Closes the gear chamber of a robot's wrist from below and clamps its main bearing. Datum: bend axis, z up from the wrist centre; the arm comes from −x.
- Housing: face at z = −86, outer radius 50, bore 92 mm, its mouth chamfered 1.1 mm to seat an O-ring of 1 mm cord.
- Bearing: outer ring 80 mm across, lower face at z = −62, standing 0.3 mm out of its seat. The housing is solid between radius 40 and 50 above that.
- Gears inside turn within radius 36; a shaft tip reaches z = −82.5.
- Two pinion shanks enter from −x: 15 mm at y = 20, z = −74; 13 mm at y = −13, z = −76.5.
- Grease is filled from this side and must not leak.
- Tilting shocks on the bearing: 30 N m.
- Lowest point allowed: z = −96.
- 300 a year.

The cover has to press on the bearing and not on the housing. A rim of 92 mm reaches up to the ring at z = −62, while the flange stops 0.3 mm short of the housing's face. The screws' whole pull therefore goes through the ring, and an O-ring at the rim's root closes the gap.

Seven M3 screws on an 86 mm circle run up through the rim, just outside the bearing. They are not evenly spaced: the squared cosines of their angles sum to 2.74, so a 30 N m shock adds about 30 / (0.043 × 2.74) = 255 N to the worst one, at 0°. Their holes lie inside the O-ring and would let grease out past it, so the screws go in with sealant on the thread and under the head.

Two slots, 16.5 and 14.5 mm wide, let the pinion shanks through the rim with 0.75 mm on each side. A screw at 135° would leave only 0.5 mm of metal beside the wider slot, so it is moved to 127°. The one at 232° roughly mirrors it; it would clear its slot at 225° too.

The inside is turned to a radius of 37.5 and a floor at z = −85, clear of gears and shaft tip. The bottom ends at −91, with an M6 grease port in its middle. Turned 6061-T6, then slotted and drilled.

The model, in build123d:

```python
"""Gear cover. Shuts the wrist gears in, and its rim clamps the bend bearing's outer ring."""

import math
from collections import namedtuple
from build123d import *

BEAM_W = 50
NOSE_LOW = -86
J5_BEARING_Z = -62
PINION_AT = {5: (20, -74), 6: (-13, -76.5)}  # the hypoid pinions' axes
PROUD = 0.3
Holes = namedtuple("Holes", "way spots d depth tap head blind", defaults=(None, None, False))
PITCH = {3: 0.5, 4: 0.7, 5: 0.8, 6: 1, 8: 1.25, 10: 1.5, 12: 1.5, 16: 2}
CLEAR = {3: 3.4, 4: 4.5, 5: 5.5, 6: 6.6, 8: 9, 10: 11, 16: 18}
CUT = Mode.SUBTRACT


def polar(r, angle):
    return r * math.cos(math.radians(angle)), r * math.sin(math.radians(angle))


def along(way):
    """ "+X", "-Y" and so on, or three numbers, as a unit vector."""
    return Vector([(-1 if way[0] == "-" else 1) * (way[1] == axis) for axis in "XYZ"]) if isinstance(way, str) else Vector(way).normalized()


def facing(way, x=0, y=0, z=0):
    """A plane through a point; its x is the piece's x, or z if it looks along x."""
    normal = along(way)
    first = Vector(0, 0, 1) if abs(normal.X) > 0.9 else Vector(1, 0, 0)
    return Plane((x, y, z), x_dir=first - normal * first.dot(normal), z_dir=normal)


def clearance(way, spots, d, depth, head=None):
    return Holes(way, [Vector(s) for s in spots], CLEAR[d], depth, None, head)


def tapped(way, spots, d, depth, kind="blind"):
    return Holes(way, [Vector(s) for s in spots], d, depth, kind)


def tap_drill_depth(holes):
    return holes.depth + 3 * PITCH[holes.d] if holes.tap == "blind" else holes.depth


def drill(*patterns):
    """Drilled, tapped and counterbored holes. A blind thread has its tap drill's run-on and point."""
    cutters = []
    for h in patterns:
        r, above = h.d / 2, 0.3
        side = [(r, above), (r, -h.depth - above * (h.tap != "blind" and not h.blind))]
        if h.head:
            side[:1] = [(h.head[0] / 2, above), (h.head[0] / 2, -h.head[1]), (r, -h.head[1])] if h.head[1] else [(h.head[0] / 2 + above, above), (r, r - h.head[0] / 2)]
        if h.tap == "blind":
            r = (h.d - PITCH[h.d]) / 2
            side += [(r, -h.depth), (r, -tap_drill_depth(h))]
        tip = side[-1][1] - r * (0.364 if h.tap == "blind" else 0.6 * (h.blind == "point"))
        cutter = Solid.revolve(Face(Wire.make_polygon([(0, 0, above), *((u, 0, v) for u, v in side), (0, 0, tip)])), 360, Axis.Z)
        cutters += [cutter.moved(facing(h.way, *spot).location) for spot in h.spots]
    add(cutters, mode=CUT)


def turn(profile, plane=Plane.XY, mode=Mode.ADD):
    """Revolves (radius, height) corners about the plane's normal."""
    section = Face(Wire.make_polygon([plane.from_local_coords((r, 0, h)) for r, h in profile]))
    return revolve(section, axis=Axis(plane.origin, plane.z_dir), mode=mode)


def prism(outline, plane, low, high, radius=0, mode=Mode.ADD):
    with BuildSketch(plane.offset(low)) as section:
        Polygon(*outline, align=None)
        if radius:
            fillet(section.vertices(), radius)
    return extrude(section.sketch, amount=high - low, dir=plane.z_dir, mode=mode)


def rectangle(x0, x1, y0, y1):
    return [(x0, y0), (x1, y0), (x1, y1), (x0, y1)]


def block(x0, x1, y0, y1, z0, z1, radius=0, mode=Mode.ADD):
    return prism(rectangle(x0, x1, y0, y1), Plane.XY, z0, z1, radius, mode)


COVER_PCD, COVER_SPIGOT, COVER_T5, COVER_ANGLES = 86, 92, 5, (0, 45, 90, 127, 232, 270, 315)
GEAR_COVER_HOLES = clearance("-Z", [(*polar(COVER_PCD / 2, a), NOSE_LOW - COVER_T5) for a in COVER_ANGLES], 3, COVER_T5 + J5_BEARING_Z - NOSE_LOW, (6, 3.2))
PINION_STUBS = {5: (15, -34.5), 6: (13, -24)}  # diameter and end of the shank between each pinion's bearings and its teeth
STUB_PLAY = 1.5
GEAR_COVER = [(0, NOSE_LOW - COVER_T5), (BEAM_W - 3, NOSE_LOW - COVER_T5), (BEAM_W, NOSE_LOW - 1.5), (BEAM_W, NOSE_LOW - PROUD), (COVER_SPIGOT / 2 - 0.03, NOSE_LOW - PROUD), (COVER_SPIGOT / 2 - 0.03, J5_BEARING_Z - 0.6),
              (COVER_SPIGOT / 2 - 0.6, J5_BEARING_Z), (37.5, J5_BEARING_Z), (37.5, NOSE_LOW + 1), (0, NOSE_LOW + 1)]
WRIST_GREASE = tapped("-Z", [(0, 0, NOSE_LOW - COVER_T5)], 6, COVER_T5 + 1, "through")
COVER_SLOTS = [(y - (d + STUB_PLAY) / 2, y + (d + STUB_PLAY) / 2) for (y, _), (d, _) in zip(PINION_AT.values(), PINION_STUBS.values())]
COVER_SLOT_LOW = NOSE_LOW + 2

with BuildPart() as cover:
    turn(GEAR_COVER)
    for sides in COVER_SLOTS:
        block(-60, -10, *sides, COVER_SLOT_LOW, J5_BEARING_Z, mode=CUT)
    drill(GEAR_COVER_HOLES, WRIST_GREASE)

result = cover.part
```
